A servo sits in the foam body of a drone and drives the left elevon directly. Foam can't hold it in line, so it needs a carrier, which also holds a bearing for the output.

All in mm from the hinge line, which is the output axis: u outboard, v aft, z up.
- Servo case: u -42.5 to -20.5, v -17 to 6, z -6 to 6. Tabs: u -26 to -24, v -21.5 to 10.5. Output boss: 11 round, 3 long. The servo goes in and out from below.
- Ball bearing 8 x 12 x 3.5, between u = -7.5 and -4, fitted from outboard.
- A strap under the servo, 2 thick, with 2.4 holes at u = -21, v = -20.5 and 9.5, takes 2.2 x 9.5 screws for plastics.
- The body's two shells are glued together at z = -5. From u = -9 to -3.5 there is a notch 15.4 wide, open at the top, with its floor at z = -7.5.

At stall (0.4 N m) the bearing takes about 85 N up or down. 1,500 a year.

Servo and bearing have to stay on one axis under 85 N, so a single moulding in glass-filled nylon holds both. It is a tray, open below, with 1.6 mm walls and 0.2 mm of play round the case at the open side, which the walls' lean narrows to about 0.08 mm at the top. Slots take the servo's tabs and fix it along the axis.

The bearing presses into a ring 15 mm across, which fits the notch. The seat is 0.04 mm under the bearing's size and ends in a shoulder that bears on the outer ring only.

Two bosses take the strap's screws, with about 7 mm of thread in each. They stop 0.1 mm short of the servo's underside, so the strap meets the servo first and squeezes it tight.

Foam takes load only over an area. At the shells' joint a flange spreads out, 32 mm along the axis and 45 mm across, and is bonded between both shells. The walls lean 0.6 degrees, so the tray leaves its mould once a side core, which forms the bearing's seat, is drawn outboard.

CAD program (CadQuery, mm):

```python
"""Left servo frame."""

import math
import cadquery as cq

WING_Z = 33  # measured from the drone's belly, as is HINGE_Z: the wing plane, where the body's shells and the foam moulds part
HINGE_Z = 38
BOSS_U = (-17, 10)
BEARING_D, BEARING_U, BEARING_LANDS = 12, (-7.5, -4), (9.2, 11)  # MR128; outside of its inner ring and inside of its outer one
SEAT_GRIP = 0.04
SERVO_U, SERVO_V, SERVO_T = (-42.5, -20.5), (-17, 6), 12
SERVO_TAB_U, SERVO_TAB, SERVO_BOSS = (-26, -24), 4.5, 3
SERVO_TAB_V, SERVO_MIDDLE = (SERVO_V[0] - SERVO_TAB, SERVO_V[1] + SERVO_TAB), sum(SERVO_V) / 2
FRAME_WALL, FRAME_PLAY, FRAME_DRAFT, FRAME_FROM, FRAME_Z = 1.6, 0.2, 0.6, -39, WING_Z - HINGE_Z
FRAME_FLANGE = [(-31, -18.8), (-12, -28), (-7, -24), (-7, 10), (-15, 17), (FRAME_FROM, 17), (FRAME_FROM, -18.8)]
RING_R, RING_FROM = 7.5, -9  # the bearing's housing lies in the body's open notch, where the foam over it would be too thin to mould
STRAP_U = -21
STRAP_PITCH = 30
STRAP_GAP = 0.1
STRAP_BOSS = 5.2
STRAP_BOSS_LENGTH = 10
STRAP_PILOT = (1.85, 1.7)
STRAP_PILOT_DEPTH = 8.5


def prism(corners, z0, z1, draft=0):
    """An outline drawn at z0 and extruded to z1, narrowing by the draft."""
    return cq.Workplane("XY", origin=(0, 0, z0)).polyline(corners).close().extrude(z1 - z0, taper=draft)


def block(x, y, z, draft=0):
    return prism([(x[0], y[0]), (x[1], y[0]), (x[1], y[1]), (x[0], y[1])], *z, draft)


def about(middle, size):
    return middle - size / 2, middle + size / 2


def post(x, y, z0, z1, d0, d1):
    """A round from z0 to z1, tapering from d0 to d1."""
    return cq.Workplane(obj=cq.Solid.makeCone(d0 / 2, d1 / 2, z1 - z0, cq.Vector(x, y, z0), cq.Vector(0, 0, 1)))


def arch(x0, x1, r, foot, draft=0):
    """A half round about x, on sides that run down to foot and spread by the draft."""
    a = math.radians(draft)
    side, spread = (r * math.cos(a), r * math.sin(a)), r / math.cos(a) - foot * math.tan(a)
    return (
        cq.Workplane("YZ", origin=(x0, 0, 0))
        .moveTo(*side)
        .threePointArc((0, r), (-side[0], side[1]))
        .lineTo(-spread, foot)
        .lineTo(spread, foot)
        .close()
        .extrude(x1 - x0)
    )


def strap_screws():
    return [(STRAP_U, v) for v in about(SERVO_MIDDLE, STRAP_PITCH)]


def round_servo(start, more, top):
    """The blocks round the servo's case and round its tabs, from the frame's flange up."""
    grown = lambda low, high: (low - more, high + more)
    return [block((start, SERVO_U[1] + SERVO_BOSS + more), grown(*SERVO_V), (FRAME_Z, top), draft=FRAME_DRAFT),
            block(grown(*SERVO_TAB_U), grown(*SERVO_TAB_V), (FRAME_Z, top), draft=FRAME_DRAFT)]


def frame_blank():
    foot = STRAP_GAP - SERVO_T / 2
    blank = prism(FRAME_FLANGE, FRAME_Z, FRAME_Z + FRAME_WALL, draft=FRAME_DRAFT)
    for body in round_servo(FRAME_FROM, FRAME_PLAY + FRAME_WALL, SERVO_T / 2 + FRAME_WALL):
        blank = blank.union(body)
    for u, v in strap_screws():
        blank = blank.union(post(u, v, foot, foot + STRAP_BOSS_LENGTH, STRAP_BOSS, STRAP_BOSS - 0.25))
    ring = (
        cq.Workplane("YZ", origin=(RING_FROM, 0, 0))
        .circle(RING_R)
        .extrude(BEARING_U[1] - RING_FROM)
        .intersect(block((-20, 0), (-10, 10), (-10, FRAME_Z)))
    )
    return blank.union(arch(BOSS_U[0], BEARING_U[1], RING_R, FRAME_Z, 1)).union(ring)


def frame_rooms():
    """The servo's bed with the slots for its tabs, the way up for its spline, and the pilot holes."""
    foot = STRAP_GAP - SERVO_T / 2
    return [*round_servo(SERVO_U[0], FRAME_PLAY, SERVO_T / 2), arch(SERVO_U[1], RING_FROM, BEARING_LANDS[1] / 2, FRAME_Z, 1),
            *[post(u, v, foot, foot + STRAP_PILOT_DEPTH, *STRAP_PILOT) for u, v in strap_screws()]]


def bearing_seat():
    """With a lead-in, and a shoulder for the outer ring."""
    (floor, mouth), seat, bore = BEARING_U, (BEARING_D - SEAT_GRIP) / 2, BEARING_LANDS[1] / 2
    return (
        cq.Workplane("XY")
        .polyline([(RING_FROM, 0), (mouth, 0), (mouth, seat + 0.3), (mouth - 0.3, seat), (floor, seat), (floor, bore), (RING_FROM, bore)])
        .close()
        .revolve(360, (0, 0, 0), (1, 0, 0))
    )


def make_left_servo_frame():
    frame = frame_blank()
    for room in (*frame_rooms(), bearing_seat()):
        frame = frame.cut(room)
    return frame


result = make_left_servo_frame()
```
